Seal the lid of a servo motor's wiring box against hose water (IP65) and traces of oil, on a warm motor. The lid is opened now and then for service.

The box has a ledge all round its inside, and the lid seats on the metal rim beside it:
- ledge 1.15 mm below the lid when closed, 2.4 mm wide;
- outer wall of the ledge 51.8 x 80.8 mm, corners cut at 45 degrees by 8.9 mm, their edges rounded to 6.4 mm;
- on the inside the ledge is open, and the lid's lip passes 0.45 mm beyond its edge.

The lid's four screws lie outside the ledge. 5,000 a year.

The seal is a flat frame cut from FKM sheet on a steel-rule die, a cheap tool that suits 5,000 a year. FKM stands both the oil and the warmth.

Sheet 1.5 mm thick is squeezed to 1.15 mm, or 23 percent. The metal rim stops the lid, so the squeeze does not depend on how hard the screws are driven.

Rubber keeps its volume, so the frame must be narrower than its ledge. At 1.8 mm wide it spreads to 1.8 x 1.5 / 1.15 = 2.35 mm when closed, just inside the 2.4 mm available. Its outline follows the ledge's outer wall with 0.2 mm of play, which lets it drop in without stretching. No screw passes through it, so it needs no holes.

The part in build123d (millimetres):

```python
"""Lid gasket."""

from math import hypot, sqrt
from build123d import *

GASKET = 1.5
GASKET_W = 1.8
TRAY, TRAY_R = (23.5, 38, 54), 4  # half width, half length and x + y of the cut corners
BOX_PLAY = 0.2
GASKET_SEAT = 2.4


def outline(corners, z=0):
    """A polygon of (x, y, corner radius) at height z."""
    with BuildSketch(Plane.XY.offset(z)) as shape:
        Polygon(*[c[:2] for c in corners], align=None)
        for radius in sorted({c[2] for c in corners} - {0}):
            fillet([v for v in shape.vertices() if any(r == radius and hypot(v.X - x, v.Y - y) < 1e-4 for x, y, r in corners)], radius)
    return shape.sketch


def quartered(corners):
    """The corners of the first quadrant, mirrored into the other three."""
    upper = corners + [(-x, y, r) for x, y, r in reversed(corners)]
    return upper + [(-x, -y, r) for x, y, r in upper]


def tray(inset):
    """The room in box and lid, with its corners cut for the lid screws."""
    x, y, diagonal = TRAY[0] - inset, TRAY[1] - inset, TRAY[2] - inset * sqrt(2)
    return quartered([(x, diagonal - x, TRAY_R - inset), (diagonal - y, y, TRAY_R - inset)])


with BuildPart() as gasket:
    with BuildSketch():
        add(outline(tray(BOX_PLAY - GASKET_SEAT)))
        add(outline(tray(BOX_PLAY - GASKET_SEAT + GASKET_W)), mode=Mode.SUBTRACT)
    extrude(amount=GASKET)

result = gasket.part
```
